This body is the air cylinder of a parallel gripper; distances run back from its front face. A 32 mm piston seal strokes 12 mm in it at up to 8 bar, a 31.96 mm plug closes it to 11 mm deep, with a flush 37.9 x 40 x 6 mm flange on two M4 screws at (14, 14.5) and (-14, -14.5) mm from the axis, a 26 mm spring pushes the piston back from the plug, or forward from 66 mm when piston and spring are turned round, and at the rear come a 16 mm rod seal and a 13.03 x 7 mm bush from 69.5 mm for a 9.96 mm rod. That rod's stop block, 10 x 37.7 x 34 mm, strikes the body at 78 and 100 mm with up to 677 N, M8 x 1 screws must be able to stop its return sooner, a 58.5 x 38.5 mm sleeve snaps on from 68 to 108 mm, two M6 screws with 9 mm centring sleeves, 48 mm apart, hold the body at 32 mm from either wide face, G1/8 fittings feed both chambers from one side, and 600 are made yearly.

At 600 a year I mill it from 6061-T6 plate, which needs no die, and anodise it so that the seal runs on a hard surface. The section is 60 x 40 mm, flush with the flange, and leaves 4 mm of wall over the bore, or 3.4 mm at the undercut. At 8 bar that is 0.8 x 33.2 / (2 x 3.4) = 3.9 MPa.

The front airway opens into an undercut 0.6 mm deep with 30° ramps, so the piston seal goes in past it without being cut.

Behind the cylinder I leave a post and an 8 mm bridge round a 22 mm window: 10 mm of block and 12 mm of stroke. The window is open at one side, so the block can be laid in. The bridge carries the two M8 x 1 threads, and bends to about 44 MPa there under 677 N.

The neck has a shallow lane and vee grooves on both wide faces, so the sleeve snaps on any way round.

The part in CadQuery (millimetres):

```python
"""Housing."""

import math
import cadquery as cq

WIDTH, HEIGHT = 60, 40
BREAK, FINE_BREAK, THREAD_LEAD = 0.3, 0.2, 0.1  # broken edges
LEAD = 0.5  # lead-in of bores and spigots
SEAL_LEAD = 30  # degrees, of an edge that a seal is pushed over or that is pressed in
M4 = (4, 0.7, 3.3)
M8_FINE = (8, 1, 7)
G_EIGHTH = (9.728, 0.907, 8.8)  # G1/8, ISO 228
M6_CLEAR = 6.6
DRILL_POINT = 140
UNDER_TAP = 3  # a blind hole goes on so far under its thread
STROKE = 12  # of the piston
BODY_L, BODY_CHAMFER = 68, 1
MOUNT_X, MOUNT_PITCH = -32, 48  # two M6 screws, each on an ISO 7089 washer that spans the sleeve seat
SLEEVE_D, SLEEVE_DEPTH = 9, 2.1  # seats 9 H7 for the 9 x 4 centring sleeves
PORT_X = (-58.5, -12.5)  # G1/8: opens, shuts
PORT_THREAD, PORT_DRILLED, AIRWAY_D = 8, 9.6, 3
BORE_D, BORE_END, BORE_LEAD = 32, -61, 0.6  # the cylinder
UNDERCUT_W, UNDERCUT_DEPTH = 3.4, 0.6  # round the front airway, so that the piston seal goes in past it untouched
SPRING_SEAT_D, SPRING_SEAT_DEPTH = 27, 5  # at the rear of the bore; the plug has one too, so that piston and spring can be turned round
NECK_L, NECK_W, NECK_H, NECK_R = 40, 58, 38, 1  # under the cover
REAR_X = -BODY_L - NECK_L
BRIDGE_T, BRIDGE_Y, POST_Y = 8, -4.5, 17  # the bridge over the travel stop, and its post
STOP_PITCH = 17
SHUT_STOP_Y = 10
LANE_W, LANE_DEPTH, LANE_R = 40, 0.5, 10  # the cover's flaps lie in it, and unlatch without passing the mounting face
LANE_Z = NECK_H / 2 - LANE_DEPTH
DETENT_DEPTH, COVER_LEAD = 1, 1.5
COVER_GAP = 0.2
COVER_L = NECK_L - COVER_GAP
DIMPLE_X = 5
STOP_T = 10
WINDOW_X0 = REAR_X + BRIDGE_T
WINDOW_X1 = WINDOW_X0 + STOP_T + STROKE
NECK_GROOVES = [(REAR_X, COVER_LEAD), (WINDOW_X1, COVER_LEAD), (REAR_X + DIMPLE_X, DETENT_DEPTH), (REAR_X + COVER_L - DIMPLE_X, DETENT_DEPTH)]
ROD_GROOVE_D = 16
ROD_GROOVE_W = 2.5
GLAND_LIP_D, GLAND_LIP = 14, 1  # the seal snaps in and out over it, with the bush left in place
BUSH_D = 13
BUSH_L = 7
ROD_CLEAR_D = 11.5
BUSH_DEPTH = GLAND_LIP + ROD_GROOVE_W
REAR_GLAND_X = BORE_END - SPRING_SEAT_DEPTH
FLANGE_W, FLANGE_T = 38, 6
PILOT_SCREWS = [(14, 14.5), (-14, -14.5)]  # y, z
PILOT_THREAD = 8.5


def point_length(d):
    return d / 2 / math.tan(math.radians(DRILL_POINT / 2))


def lead_length(lead, angle):
    return lead / math.tan(math.radians(angle))


def tapped(part, points, thread, depth, drilled=None, lead=BREAK):
    """Tapped holes; a blind one goes on to the depth drilled and ends in the drill's point."""
    major, _, core = thread
    part = part.pushPoints(points).cskHole(major, major + 2 * lead, 90, depth)
    if drilled:
        drill = (
            cq.Workplane("XZ")
            .polyline([(0, 0), (core / 2, 0), (core / 2, -drilled), (0, -drilled - point_length(core))])
            .close()
            .revolve(360, (0, 0), (0, 1))
            .val()
        )
        part = part.pushPoints(points).cutEach(lambda loc: drill.moved(loc), True)
    return part


housing = (
    cq.Workplane("YZ")
    .rect(WIDTH, HEIGHT)
    .extrude(-BODY_L)
    .edges("|X")
    .chamfer(BODY_CHAMFER)
    .faces(">X")
    .edges()
    .chamfer(BREAK)
)

# Neck under the cover, cut to a post and a bridge round the travel stop
neck = (
    cq.Workplane("YZ", origin=(-BODY_L, 0, 0))
    .rect(NECK_W, NECK_H)
    .extrude(-NECK_L)
    .edges("|X")
    .fillet(NECK_R)
    .faces("<X")
    .edges()
    .chamfer(LEAD)
)
window = (
    cq.Workplane("XY")
    .polyline([
        (REAR_X, -WIDTH / 2),
        (WINDOW_X1, -WIDTH / 2),
        (WINDOW_X1, POST_Y),
        (WINDOW_X0, POST_Y),
        (WINDOW_X0, BRIDGE_Y),
        (REAR_X, BRIDGE_Y),
    ])
    .close()
    .extrude(HEIGHT / 2, both=True)
)
housing = housing.union(neck).cut(window)
housing = tapped(
    housing.copyWorkplane(cq.Workplane("ZY", origin=(REAR_X, SHUT_STOP_Y, 0))),
    [(-STOP_PITCH / 2, 0), (STOP_PITCH / 2, 0)],
    M8_FINE,
    BRIDGE_T,
)

# Lane and grooves for the cover's flaps, on both wide faces
lanes = (
    cq.Workplane("YZ", origin=(-BODY_L, 0, 0))
    .pushPoints([(0, -LANE_Z - LANE_R), (0, LANE_Z + LANE_R)])
    .slot2D(LANE_W + 2 * LANE_R, 2 * LANE_R)
    .extrude(-NECK_L)
)
housing = housing.cut(lanes)
for x, depth in NECK_GROOVES:
    half = depth + LANE_DEPTH
    groove = (
        cq.Workplane("XZ")
        .polyline([(x - half, NECK_H / 2), (x, LANE_Z - depth), (x + half, NECK_H / 2)])
        .close()
        .extrude(WIDTH / 2, both=True)
    )
    housing = housing.cut(groove).cut(groove.mirror("XY"))

# Recess for the pilot, cylinder with its undercut, spring seat and rod gland
recess = (
    cq.Workplane("XY", origin=(-FLANGE_T, 0, 0))
    .box(FLANGE_T, FLANGE_W, HEIGHT, centered=(False, True, True))
)
undercut_half = UNDERCUT_W / 2 + lead_length(UNDERCUT_DEPTH, SEAL_LEAD)
cylinder = (
    cq.Workplane("XY")
    .polyline([
        (-FLANGE_T, 0),
        (-FLANGE_T, BORE_D / 2 + BORE_LEAD),
        (-FLANGE_T - lead_length(BORE_LEAD, SEAL_LEAD), BORE_D / 2),
        (PORT_X[1] + undercut_half, BORE_D / 2),
        (PORT_X[1] + UNDERCUT_W / 2, BORE_D / 2 + UNDERCUT_DEPTH),
        (PORT_X[1] - UNDERCUT_W / 2, BORE_D / 2 + UNDERCUT_DEPTH),
        (PORT_X[1] - undercut_half, BORE_D / 2),
        (BORE_END, BORE_D / 2),
        (BORE_END, SPRING_SEAT_D / 2),
        (REAR_GLAND_X, SPRING_SEAT_D / 2),
        (REAR_GLAND_X, 0),
    ])
    .close()
    .revolve(360, (0, 0), (1, 0))
)
bush_x = REAR_GLAND_X - BUSH_DEPTH
gland = (
    cq.Workplane("XY")
    .polyline([
        (REAR_GLAND_X, 0),
        (REAR_GLAND_X, GLAND_LIP_D / 2 + BREAK),
        (REAR_GLAND_X - lead_length(BREAK, SEAL_LEAD), GLAND_LIP_D / 2),
        (REAR_GLAND_X - GLAND_LIP, GLAND_LIP_D / 2),
        (REAR_GLAND_X - GLAND_LIP, ROD_GROOVE_D / 2),
        (bush_x, ROD_GROOVE_D / 2),
        (bush_x, BUSH_D / 2 + BREAK),
        (bush_x - BREAK, BUSH_D / 2),
        (bush_x - BUSH_L, BUSH_D / 2),
        (bush_x - BUSH_L, ROD_CLEAR_D / 2),
        (WINDOW_X1, ROD_CLEAR_D / 2),
        (WINDOW_X1, 0),
    ])
    .close()
    .revolve(360, (0, 0), (1, 0))
)
housing = housing.cut(recess).cut(cylinder).cut(gland)
housing = tapped(
    housing.copyWorkplane(cq.Workplane("YZ", origin=(-FLANGE_T, 0, 0))),
    PILOT_SCREWS,
    M4,
    PILOT_THREAD,
    PILOT_THREAD + UNDER_TAP,
)

# Air ports
ports = [(x, 0) for x in PORT_X]
housing = tapped(
    housing.copyWorkplane(cq.Workplane("XZ", origin=(0, -WIDTH / 2, 0))),
    ports,
    G_EIGHTH,
    PORT_THREAD,
    PORT_DRILLED,
    lead=THREAD_LEAD,
)
housing = housing.pushPoints(ports).hole(AIRWAY_D, WIDTH / 2)

# Mounting holes, with a sleeve seat on each wide face
mounts = [(0, -MOUNT_PITCH / 2), (0, MOUNT_PITCH / 2)]
for side in (-1, 1):
    face = cq.Plane(origin=(MOUNT_X, 0, side * HEIGHT / 2), xDir=(1, 0, 0), normal=(0, 0, side))
    housing = (
        housing.copyWorkplane(cq.Workplane(face))
        .pushPoints(mounts)
        .cskHole(SLEEVE_D, SLEEVE_D + 2 * FINE_BREAK, 90, SLEEVE_DEPTH)
        .pushPoints(mounts)
        .hole(M6_CLEAR, HEIGHT / 2)
    )

result = housing
```
